We need the short pipe that leads pool water into a chlorinator's clear polycarbonate chamber. Take the centre of its outer end face as datum.

On the pipe's axis, 57.8 mm in, it joins a pad on the chamber for good, watertight. The pad is an oval of 57 x 63.4 mm, 26 degrees off square, its top nearer the end face. A conical spigot stands 1.5 mm proud of it, 48.4 x 53.8 mm at the root.

At the outer end a hose connector enters with a 57.4 mm spigot, 5.5 mm long. Its O-ring presses on the end face between 29.1 and 32.3 mm radius; outside 32.8 mm the connector stands 0.6 mm clear. A hand nut with a 72 x 3 mm trapezoidal thread, 69.5 mm inside its crests, pulls the two together and reaches 20.5 mm back.

Pressure is 2.5 bar, which puts 820 N on the thread. Salt water, up to 45 °C, outdoors. 20,000 a year.

The joint to the pad has to be permanent and tight, so the neck is moulded in the same polycarbonate as the chamber and butt welded. Its inner end is cut at the pad's 26 degrees, which gives it the pad's oval, and its bore slips over the spigot. Pressed on along the pipe's axis, the neck loses 0.5 mm to the melt, so it is moulded 58.3 mm long on that axis: at 57.8 mm it would end 0.5 mm short.

The outside is 57 mm and the bore about 49 mm, so the wall is about 4.1 mm at the weld. Hoop stress is 0.25 x 24.4 / 4.1 = 1.5 MPa. The bore narrows inward by 0.6 degrees a side, so the core draws out through the port.

The socket is 58 mm wide and 14 mm deep, with a small lead-in; it only centres the connector. The end face is flat out to 34 mm radius, which leaves room for the gate outside the O-ring's track.

The thread begins 4.5 mm behind the face, after a plain 68 mm nose that guides the nut on, and ends at 18 mm, within the nut's reach. Between its root and the socket there are 5.5 mm of wall.

The part in build123d (millimetres):

```python
"""Inlet neck.

The origin is on the pipe's axis, 119.5 mm in from the centre of the outer end face, which looks toward -x; z is up.
HEAD is the frame of the sloping control panel over the chamber; RIM_Z and SIDES place the chamber's walls, and so the pad, in it.
"""

import functools
import math
from build123d import *

def sin(angle):
    return math.sin(math.radians(angle))


def cos(angle):
    return math.cos(math.radians(angle))


def tan(angle):
    return math.tan(math.radians(angle))


NUT_D = 83
AXIS_Z = NUT_D / 2
TILT, HEAD_X, HEAD_Z = 25, -35, 108  # the panel's slope, and its centre from the middle of the pipe
HEAD = Pos(HEAD_X, 0, AXIS_Z + HEAD_Z) * Rot(0, -TILT, 0)
LINE = Pos(0, 0, AXIS_Z)  # the middle of the pipe, the necks' origin
PIPE = HEAD.inverse() * LINE  # the same, seen from the head
DRAFT, PIN_DRAFT = 1, 0.6
RIM_Z = -19
SIDES = [(DRAFT, 70.5, 2.5), (58, 63.5, 1.5), (90, 48, 1), (122, 64, 1), (180 - DRAFT, 70.5, 1)]  # bearing, distance at the rim, draft
INLET_D = 57
NECK_WALL = 4.2
PAD = 0.5
MELT = 0.5  # the neck is moulded so much longer, along the pipe, for the butt weld to melt away
PORT_X = 119.5
THREAD_D, THREAD_PITCH, THREAD_DEPTH, THREAD_ANGLE = 72, 3, 1.5, 30  # trapezoidal union thread
THREAD_START = 4.5
THREAD_L = 18
THREAD_ROOT = 1.25
SOCKET_D, SOCKET_L, FACE_D = 58, 14, 68  # the socket centres the tail, whose O-ring seals on the end face
UNDER = (Align.CENTER, Align.CENTER, Align.MAX)


def turned(profile):
    """A solid of revolution about z through the points (r, z)."""
    with BuildPart() as part:
        with BuildSketch(Plane.XZ):
            Polygon(*profile, align=None)
        revolve(axis=Axis.Z)
    return part.part


def tapered_pin(d, length):
    """A drafted pin that reaches down from z = 0."""
    return turned([(0, 0), (d / 2, 0), (d / 2 - length * tan(PIN_DRAFT), -length), (0, -length)])


def port(side):
    """The end face of the inlet (-1) or outlet (1) neck, z pointing out."""
    return Pos(side * PORT_X, 0, 0) * Rot(0, side * 90, 0)


def seam(side):
    """The pad on which that neck is welded, z pointing out and x up the wall."""
    _, distance, draft = SIDES[0 if side > 0 else -1]
    return Plane((side * (distance + PAD), 0, RIM_Z), x_dir=(side * sin(draft), 0, cos(draft)), z_dir=(side * cos(draft), 0, -sin(draft)))


def thread_turn(root, rim, width):
    """One right-hand turn of a thread's groove, so wide at its root; it starts on +x at z = 0."""
    flare = width / 2 + abs(rim - root) * tan(THREAD_ANGLE / 2)
    with BuildPart() as part:
        with BuildLine():
            Helix(THREAD_PITCH, THREAD_PITCH, root)
        with BuildSketch(Plane.XZ):
            Polygon((root, -width / 2), (rim, -flare), (rim, flare), (root, width / 2), align=None)
        sweep(is_frenet=True)
    return part.part


@functools.cache
def collar():
    """A neck's threaded end, its face at z = 0."""
    crest, root = THREAD_D / 2, THREAD_D / 2 - THREAD_DEPTH
    nose, turn = FACE_D / 2, thread_turn(root, crest + 0.2, THREAD_ROOT)
    with BuildPart() as part:
        add(turned([(0, 0), (nose, 0), (nose, -THREAD_START), (crest, -THREAD_START - THREAD_DEPTH), (crest, THREAD_DEPTH - THREAD_L),
                    (nose, -THREAD_L), (0, -THREAD_L - 2)]))
        for k in range(1, THREAD_L // THREAD_PITCH + 2):
            add(Pos(0, 0, -(k + 0.5) * THREAD_PITCH) * turn, mode=Mode.SUBTRACT)
    return part.part


def port_socket():
    r = SOCKET_D / 2
    return turned([(0, 0), (r + 0.3, 0), (r, -0.8), (r - SOCKET_L * tan(PIN_DRAFT), -SOCKET_L), (0, -SOCKET_L)])


def inlet_neck(hollow):
    """The inlet neck's outside, or the water way in it."""
    length = PORT_X - INLET_D / 2
    with BuildPart() as part:
        with Locations(port(-1) * Pos(0, 0, -SOCKET_L)):
            if hollow:
                add(tapered_pin(INLET_D - 2 * NECK_WALL + 1.1, length))
            else:
                Cylinder(INLET_D / 2, length, align=UNDER)
        split(bisect_by=Plane(Pos(MELT, 0, 0) * PIPE.inverse() * seam(-1).location), keep=Keep.TOP)
        add(port(-1) * (port_socket() if hollow else collar()))
    return part.part


with BuildPart() as part:
    add(inlet_neck(hollow=False))
    add(inlet_neck(hollow=True), mode=Mode.SUBTRACT)

result = part.part
```
